A rover's drives push back through a long, springy tail made of three leaves, and this is one of the two that are free to slide at the far end. At the root it is held in a clamp 30 mm long by two M5 screws on its centre line, 6 mm either side of the clamp's middle. The clamp will be shaped to suit the leaf. The shoe's mouth lies 564 mm from the clamp's middle and has a pocket 32 mm deep; the leaf must stay in it while sliding back by 5 mm. Width may not exceed 60 mm.

Driving forward, the floor pushes the tail's end up and bends its root by up to 28 N m. Two leaves lie crown up, one of them a sliding one, and carry up to 13 N m each; the third, also a sliding one, lies crown down and carries about 2. For transport the tail is wound once round a body 143 mm across, then has to spring straight by itself. Ten are needed a year, for dry, dusty ground.

The leaf must be stiff when straight and thin when wound, which a tape spring does. I use 0.4 mm spring steel, arched over 80 degrees on a 40 mm inside radius, so it is 52 mm wide. The arch gives a second moment of about 179 mm⁴, where the same strip flat has 0.3. At 13 N m its edges, 6.4 mm from the neutral axis, bear 13,000 × 6.4 / 179 = 465 MPa.

That is far from yield, but a thin arch folds before it yields: at about 17 N m when its edges are pulled, as in the leaves that lie crown up, and at only about 2 when they are pressed, as in the one that lies crown down. Together the three hold about 2 × 17 + 2 = 36 N m, against 28. These folding moments need a trial too.

Flattening it costs 206,000 × 0.2 / 40.2 = 1,030 MPa, against a yield of 1,567. An arch on 25 mm would bear over 1,600 and take a set. A fold bears more than flattening does, so that needs a trial.

The blank is laser cut, rolled to its arch and stress relieved, since leftover rolling stress would add to the fold's. It runs from 15 mm behind the clamp's middle to 594 mm beyond it: 30 mm into the shoe, and still 25 after sliding. Two 5.5 mm holes take the clamp screws.

The part in OpenSCAD (millimetres):

```openscad
// Tail leaf.

$fn = 96;

CLEAR_5 = 5.5;  // clearance hole, ISO 273 medium
BODY_FLATS = 132;
BODY_PITCH = 15;  // lamps above the horizon, resting on the tail
SHELL_T = 1.2;
KEEL_T = 3;
INNER_FLATS = BODY_FLATS - 2 * SHELL_T;
END_FLATS = INNER_FLATS - 0.2;
RIM_R = 228;
STRIP_T = 0.4;
CLEAT_H = 20;
CLEAT_X = 29;
CLEAT_TOP = RIM_R + STRIP_T + CLEAT_H;
// flattened a leaf bears 1030 MPa, and 1470 in a fold; the gap lies between the upper and lower edges
LEAF_R = 40;
LEAF_ARC = 80;
LEAF_GAP = 1;
TAIL_Y = -9;  // the middle of its clamp
TAIL_SCREW_PITCH = 12;
JAW_L = 30;
JAW_H = 13.5;
SHOE_L = 56;
SHOE_NOSE_R = 13.5;
LEAF_GRIP = 30;
LEAF_CENTRE = LEAF_GAP / 2 - LEAF_R * cos(LEAF_ARC / 2);
KEEL_OUT = END_FLATS / 2 + KEEL_T;
AXLE_Z = norm([CLEAT_TOP, CLEAT_X]);  // the cleats' tips roll on the floor; the wheels are drawn round, without their sag
TAIL_REACH = (AXLE_Z - SHOE_NOSE_R - (KEEL_OUT + JAW_H) * cos(BODY_PITCH)) / sin(BODY_PITCH);  // to the middle of the shoe's nose, which rests on the floor
SHOE_Y = TAIL_REACH - SHOE_L - TAIL_Y;  // from the clamp's middle
ARC_STEPS = 48;

JAW_SCREWS = [[0, -TAIL_SCREW_PITCH / 2], [0, TAIL_SCREW_PITCH / 2]];

// Points of an arc about the origin, from one angle to another.
function arc(r, from, to) =
    [for (i = [0:ARC_STEPS]) let (a = from + (to - from) * i / ARC_STEPS) r * [cos(a), sin(a)]];

// An arch about the upper leaves' centre, with that inner radius.
module leaf_section(radius, thickness = STRIP_T, angle = LEAF_ARC) {
    low = 90 - angle / 2;
    high = 90 + angle / 2;
    translate([0, LEAF_CENTRE])
        polygon(concat(arc(radius + thickness, low, high), arc(radius, high, low)));
}

// The tail's pieces have their origin in the middle of its clamp, and y along it.
module leaf(radius, end, diameter, places) {
    difference() {
        translate([0, end, 0])
            rotate([90, 0, 0])
                linear_extrude(height = JAW_L / 2 + end)
                    leaf_section(radius);
        for (place = places)
            translate(place)
                cylinder(h = JAW_H, d = diameter);
    }
}

leaf(LEAF_R, SHOE_Y + LEAF_GRIP, CLEAR_5, JAW_SCREWS);
```
